- Closes the lower end of a small oil-filled shock and keeps its rod seals in.
- Datum: the body's open end, depth measured inward.
- Body: aluminium, 5.6 mm bore, 5.8 mm deep. Two O-rings 3 x 1.5 fill it from a depth of 2.45 mm inward and must not be crushed.
- Rod: polished steel, 3 mm, sliding 19 mm through the middle.
- A rubber sleeve 7 mm across strikes the end face at full stroke, so nothing may stand out.
- The oil pushes outward with about 5 N on the rebound.
- Grit on the rod outside.
- 48 a year; never taken out in service.

Only 2.45 mm of bore is left outside the seals. A ring 2.2 mm long ends flush with the body and stops 0.25 mm short of the O-rings, so they stay free to seal.

A thread or clip groove would use up that short length. The ring is never removed, so it is pressed in: 5.63 mm outside in a 5.6 mm bore. The oil pushes it outward with only 5 N. The rubber sleeve pushes harder: it is wider than the ring, and at full stroke drives it inward, where only the press fit keeps it off the O-rings. With 0.03 mm of interference the fit presses with about 130 MPa on 32 mm² of bore, and at a friction of 0.1 it holds some 400 N, twelve times the weight of the whole 3.4 kg rover. A taper over the first 0.4 mm starts at 5.0 mm and lets it enter straight.

The bore is reamed to 3.1 mm. That leaves 0.05 mm round the rod, close enough to back the O-ring and keep coarse grit out. If the rod does lean on it, brass runs on steel without seizing. C360 turns cleanly, and the ring is turned, reamed and parted off in one go.

CAD program (CadQuery, mm):

```python
"""Seal retainer. z runs outward along the rod, and the body's open end lies at z = 56 (BODY_END)."""

import cadquery as cq

BODY_END = 56

SEAL_R = 2.8
RETAINER_T = 2.2
RETAINER_OUTSIDE = [(SEAL_R - 0.3, BODY_END - RETAINER_T), (SEAL_R + 0.016, BODY_END - RETAINER_T + 0.4), (SEAL_R + 0.016, BODY_END)]
ROD_HOLE = 3.1

retainer = (
    cq.Workplane("XZ")
    .polyline([(ROD_HOLE / 2, BODY_END - RETAINER_T), *RETAINER_OUTSIDE, (ROD_HOLE / 2, BODY_END)])
    .close()
    .revolve(360, (0, 0, 0), (0, 1, 0))
)

result = retainer
```
